A small quadcopter needs a raised platform that carries a radio receiver or GPS above the flight controller.

Requirements, measured from the platform's centre:
- It rests on four round posts of 5 mm diameter, tapped M2.5, at (±20, ±55) mm.
- It carries up to 100 g, stuck or strapped on anywhere. A hard landing makes that 5 N.
- It must not screen the receiver's aerial.
- Propellers sweep circles of 140 mm radius round (±159, ±159) mm. Stay 20 mm outside them in plan.
- People will handle it, so no sharp corners.
- Outdoor use; 3,000 a year.

Flat sheet is enough here. I use 2 mm phenolic laminate, which lets radio waves through, and rout it to a plain rectangle.

The posts set the size. At 50 x 118 mm, the hole centres lie 5 mm from the long edges and 4 mm from the ends, so an M2.5 button head of 4.7 mm stays inside the outline. The corners keep about 29 mm from the propeller circles. They are rounded to 4 mm for the hand.

With 5 N in the middle of the 110 mm span, the moment is 138 N mm. On a 50 x 2 mm section that is 4 MPa. I leave out windows and slots: the load does not call for thinning, and a closed surface takes tape anywhere. The only holes are four of 2.7 mm for the screws.

The part in build123d (millimetres):

```python
"""Deck."""

from build123d import *

PLATE = 2
SCREW_HOLE = 2.7
DECK_W, DECK_L, DECK_R = 50, 118, 4
DECK_POSTS = (40, 110)


def corners(spans):
    """The four corners of a centred rectangle."""
    return [(sx * spans[0] / 2, sy * spans[1] / 2) for sx, sy in ((1, 1), (-1, 1), (-1, -1), (1, -1))]


with BuildPart() as deck:
    with BuildSketch():
        RectangleRounded(DECK_W, DECK_L, DECK_R)
    extrude(amount=PLATE)
    with Locations(*corners(DECK_POSTS)):
        Hole(SCREW_HOLE / 2)

result = deck.part
```
